- Job: the ledge on the side of a hydraulic jack's base under which a pallet truck's fork lifts.
- Datum: x out from the side wall's face, y along the wall from its middle, z up from the floor.
- Fork: 160 mm wide, from x = 4.5; its top is at z = 85 when lowered.
- Load: half of a 300 kg base, 1.5 kN upward, anywhere across the ledge.
- Wall: M6 tapped holes at y = ±50 and ±147, z = 206.
- Two steel lugs, 20 mm square and 25 mm long, stand against the wall at y = ±56 with their undersides at z = 100. They are welded to this part and bolted to the wall.
- Stiffening ribs will be welded to it, cut to suit.
- Room: covers begin at x = 65 above z = 207. On the wall, a cover post's washer at y = 81 to 93 begins at z = 218, and oil blocks at z = 248.
- Open yards, rain. 400 a year, used on either side of the base.

The fork pushes up at a distance from the wall, so the ledge wants to swing its lower edge away. A flat 3 mm shelf, 350 mm long, would see 1,500 N × 66 mm / 525 mm³ = 189 MPa at the wall, before any jolt. I fold the sheet into a hollow section instead: a floor 72 mm deep, a short upright lip, and a 45 degree slope back to a flange on the wall.

That is three bends in 3 mm S235, laser cut, which welds easily to lugs and ribs. The floor's underside is at z = 97, 12 mm over the lowered fork, and its top meets the lugs at 100.

The flange takes four M6 screws. Its top edge is at z = 217, 1 mm under the cover post's washer. At 218 it would touch the washer, with no gap for the 0.3 mm of play in the holes or for paint; 217 still leaves 11 mm of sheet above the screws' centres. With the load at the outer edge, the lugs hold 1,500 × 66/96, about 1 kN, between them. A round-ended notch, 50 mm wide, runs through flange and slope, and the floor has a 14 mm hole. The shape is symmetrical about its middle, so one piece fits both sides.

The model, in CadQuery:

```python
"""Skirt. The pallet truck lifts under it. x = 0 is the side wall."""

from math import radians, tan
import cadquery as cq

SKIRT_T, SKIRT_R, SKIRT_HALF, SKIRT_REACH = 3, 3, 175, 72
SKIRT_BOTTOM, SKIRT_KNEE, SKIRT_TOP = 97, 121, 217  # the top stays 1 under the cover post's washer
SKIRT_ROOT = SKIRT_KNEE + SKIRT_REACH - SKIRT_T  # the slope is 45 degrees
SKIRT_SCREW_Y, SKIRT_SCREW_Z = (-147, -50, 50, 147), 206
SKIRT_NOTCH_W, SKIRT_NOTCH_RUN, SKIRT_HOLE_D, SKIRT_HOLE_X = 50, 85, 14, 39
CLEARANCE = {6: 6.6, 8: 9, 10: 11, 12: 13.5, 16: 17.5}

SKIRT_SLIP = SKIRT_T * tan(radians(22.5))  # how far a 45 degree corner moves from one face of the sheet to the other

t, inner, outer = SKIRT_T, SKIRT_R, SKIRT_R + SKIRT_T

# corners (x, z) or (x, z, radius)
corners = [
    (0, SKIRT_BOTTOM), (SKIRT_REACH, SKIRT_BOTTOM, outer), (SKIRT_REACH, SKIRT_KNEE, outer), (t, SKIRT_ROOT, inner), (t, SKIRT_TOP), (0, SKIRT_TOP),
    (0, SKIRT_ROOT - SKIRT_SLIP, outer), (SKIRT_REACH - t, SKIRT_KNEE - SKIRT_SLIP, inner), (SKIRT_REACH - t, SKIRT_BOTTOM + t, inner), (0, SKIRT_BOTTOM + t)]

skirt = cq.Workplane("XZ").polyline([c[:2] for c in corners]).close().extrude(SKIRT_HALF, both=True)
for x, z, r in (c for c in corners if len(c) == 3):
    skirt = skirt.edges("|Y").edges(cq.selectors.NearestToPointSelector((x, 0, z))).fillet(r)

# notch down the slope and up the wall
slope = cq.Plane(origin=(t, 0, SKIRT_ROOT), xDir=(1, 0, -1), normal=(1, 0, 1))
skirt = skirt.cut(cq.Workplane(slope).slot2D(2 * SKIRT_NOTCH_RUN, SKIRT_NOTCH_W).extrude(-2 * t))
skirt = skirt.cut(
    cq.Workplane("XY", origin=(0, 0, SKIRT_ROOT - 2 * t))
    .box(4 * t, SKIRT_NOTCH_W, SKIRT_TOP, centered=(True, True, False))
)

# screw holes in the wall, one hole in the bottom
skirt = skirt.cut(
    cq.Workplane("YZ")
    .pushPoints([(y, SKIRT_SCREW_Z) for y in SKIRT_SCREW_Y])
    .circle(CLEARANCE[6] / 2)
    .extrude(t)
)
skirt = skirt.cut(
    cq.Workplane("XY", origin=(SKIRT_HOLE_X, 0, SKIRT_BOTTOM))
    .circle(SKIRT_HOLE_D / 2)
    .extrude(t)
)

result = skirt
```
